A lute's pegbox carries 13 tuning pegs, each holding one string at up to 40 N. Datum: the lower corner of its root, on the centre line.

Neck: the back face lies against the neck's end, and the root butts under a tongue 10.5 mm long, at 81.5° to the back face. Width there is 58 mm. Two 3 x 16 screws come down through the tongue, 15 mm either side of centre and 5.5 mm from the corner, and reach 10.8 mm into the root. A nut 5.5 mm wide stands on the root beyond the tongue.

Pegs: axes at 32.5 mm and every 12.7 mm after, entering alternately from the bass and treble sides, 8 mm above the back. Taper 1:30, 6.5 mm at the entry face; parallel 5.45 mm tip from 26 mm in. String hole 13 mm in. Shanks are 57.5 mm (first four), 53 (next four) and 48.5 (last five), and all pass right through.

Strings arrive over a width of 48 mm. 200 a year.

The strings need an open channel and the pegs need a bearing on each side, so this is a maple frame with a window, routed from a sawn blank. It is 215 mm long and 16 mm thick, and narrows from 58 to 38 mm, so that every shank comes out at the far side.

The cheeks are 9.5 mm thick. That gives each peg a long seat and still leaves its string hole 3.5 mm inside the window. Each near seat is a milled cone, 0.012 mm smaller than the peg, so that the peg wedges. In line with it, the far cheek has a reamed 5.5 mm bearing. Both are cut in one set-up, to keep them in line.

The window is narrower than the spread of strings, so the outer ones bend over its rim, which is rounded at 3 mm. The first 20 mm stay solid for the screws and the nut. Pilot holes are 2.1 mm. Beside a peg hole the two cheeks keep about 190 mm² of wood, so 520 N is about 3 MPa, before bending.

CAD program (CadQuery, mm):

```python
"""Pegbox. Its origin is the lower edge of its root; Y runs to its tip."""

import math

import cadquery as cq

STRING_L, BRIDGE_Y = 609.6, 83
NUT_Y = BRIDGE_Y + STRING_L
GAUGES = [1, 1, 0.9, 0.9, 0.8, 0.8, 0.7, 0.7, 0.7, 0.7, 0.6, 0.6, 0.45]  # bass to treble
NUT_HALF = 29
TONGUE_T, TONGUE_L = 5.5, 10.5
BOX_SCREW = dict(d=3, length=16, clear=3.2, pilot=2.1)
BOX_SCREW_X, BOX_SCREW_Y, BOX_SCREW_SUNK = 15, NUT_Y - 5, 0.3  # the heads lie clear of the fingerboard
BOX_L, BOX_H, BOX_TIP_HALF, BOX_ANGLE, CHEEK, BOX_ROOT, BOX_END = 215, 16, 19, 81.5, 9.5, 20, 15
WINDOW_R = 2.5  # the cutter's radius in the window's corners
RIM_R = 3  # the strings bend over the window's rim
PEGS, PEG_FIRST, PEG_PITCH = len(GAUGES), 32.5, 12.7
PEG_D = 6.5
PEG_TAPER = 1 / 30
PEG_WEDGED = 0.012
BEARING_D = 5.5


def box_half(y):
    return NUT_HALF + (BOX_TIP_HALF - NUT_HALF) * y / BOX_L


def peg_r(z):
    return (PEG_D + z * PEG_TAPER) / 2


def seat_r(z):
    return peg_r(z) - PEG_WEDGED / 2


def peg_seat(i):
    """The tapered seat of peg i, widening towards the grip. The first is on the bass side."""
    side, y = (-1, 1)[i % 2], PEG_FIRST + i * PEG_PITCH
    start = cq.Vector(side * (box_half(y) - CHEEK - 1), y, BOX_H / 2)
    return cq.Solid.makeCone(seat_r(-CHEEK - 1), seat_r(1), CHEEK + 2, start, cq.Vector(side, 0, 0))


BOX_PILOTS = [(side * BOX_SCREW_X, BOX_SCREW_Y - (NUT_Y - TONGUE_L)) for side in (-1, 1)]  # on the root's face
BOX_PILOT_DEPTH = BOX_SCREW["length"] + BOX_SCREW_SUNK - TONGUE_T + 1


def box_outline(start, end, inset):
    return [(side * (box_half(y) - inset), y) for side, y in ((-1, start), (1, start), (1, end), (-1, end))]


window = (
    cq.Workplane("XY")
    .polyline(box_outline(BOX_ROOT, BOX_L - BOX_END, CHEEK))
    .close()
    .extrude(BOX_H)
    .edges("|Z")
    .fillet(WINDOW_R)
)
box = cq.Workplane("XY").polyline(box_outline(0, BOX_L, 0)).close().extrude(BOX_H).cut(window)
rim = box.faces(">Z").val().innerWires()[0].Edges()
box = box.newObject(rim).fillet(RIM_R)

# the root's sloping face, with its normal out of the pegbox
angle = math.radians(BOX_ANGLE)
root = cq.Plane(origin=(0, 0, 0), xDir=(1, 0, 0), normal=(0, -math.sin(angle), math.cos(angle)))
box = box.cut(cq.Workplane(root).rect(4 * NUT_HALF, 4 * BOX_H).extrude(BOX_H))
box = box.cut(cq.Workplane(root).pushPoints(BOX_PILOTS).circle(BOX_SCREW["pilot"] / 2).extrude(-BOX_PILOT_DEPTH))

# each peg's tapered seat and, in line with it, its bearing
for i in range(PEGS):
    box = box.cut(cq.Workplane(obj=peg_seat(i)))
bearings = (
    cq.Workplane("YZ")
    .pushPoints([(PEG_FIRST + i * PEG_PITCH, BOX_H / 2) for i in range(PEGS)])
    .circle(BEARING_D / 2)
    .extrude(2 * NUT_HALF, both=True)
)

result = box.cut(bearings)
```
